- Holds a cable clamp on the outside of a robot's lower arm, a little beyond the pad that the arm offers for it.
- Origin: middle of the clamp, on the arm's mounting plane; x across the cable, y toward the pad.
- Arm: a flat pad from x = −58 to 58 and y = 28 to 80, with M8 threads at x = ±46, y = 42 and 66.
- Clamp: foot 132 × 42, held by two M6 screws at x = ±54, y = 0, which must be removable from the front alone. The cable's middle is 33 above the underside of the foot.
- Cable load: taken as 100 N in any direction as the arm swings.
- Indoors, with chips and dust.
- Two per robot, 2,000 a year.

A flat plate does the whole job, so it is laser-cut from S235, tapped and painted; 2,000 a year would not repay a press tool.

The clamp's screws have to go in from the front, with no nut behind. The plate must then hold their threads, and 6 mm gives an M6 six full turns.

That thickness is ample for the load. Between the clamp and the first row of M8 holes the lever is 42 mm, and the cable runs 36 mm above the middle of the plate's thickness. A slanting pull uses both, with a lever of √(42² + 36²) = 55 mm, so 100 N make 5.5 N m at worst. Across the 136 mm width, less two 9 mm holes, that is about 8 MPa.

The outline, 136 × 102, covers the clamp's foot at one end and runs to the edge of the arm's pad at the other. Its corners are rounded by 6 mm, as cables and hands pass close by.

The part in FreeCAD (millimetres):

```python
"""Clamp plate."""

import FreeCAD as App
import Part
from FreeCAD import Vector

CLEARANCE = {3: 3.4, 4: 4.5, 5: 5.5, 6: 6.6, 8: 9, 10: 11, 12: 13.5, 16: 17.5, 20: 22}
STRAP_HOLES = 54
CLAMP_PLATE = 6


def oblong(u0, u1, v0, v1, thick, radius):
    block = Part.makeBox(u1 - u0, v1 - v0, thick, Vector(u0, v0, 0))
    upright = [e for e in block.Edges if e.BoundBox.ZLength > thick / 2]
    return block.makeFillet(radius, upright)


def circles(d, places, thick):
    return [Part.makeCylinder(d / 2, thick + 2, Vector(x, y, -1)) for x, y in places]


PLATE_SCREWS = [(side * 46, along) for side in (1, -1) for along in (42, 66)]
STRAP_SCREWS = [(side * STRAP_HOLES, 0) for side in (1, -1)]


def make_clamp_plate():
    plate = oblong(-68, 68, -22, 80, CLAMP_PLATE, 6)
    holes = circles(CLEARANCE[8], PLATE_SCREWS, CLAMP_PLATE) + circles(6, STRAP_SCREWS, CLAMP_PLATE)
    return plate.cut(holes)


result = make_clamp_plate()
Part.show(result)
```
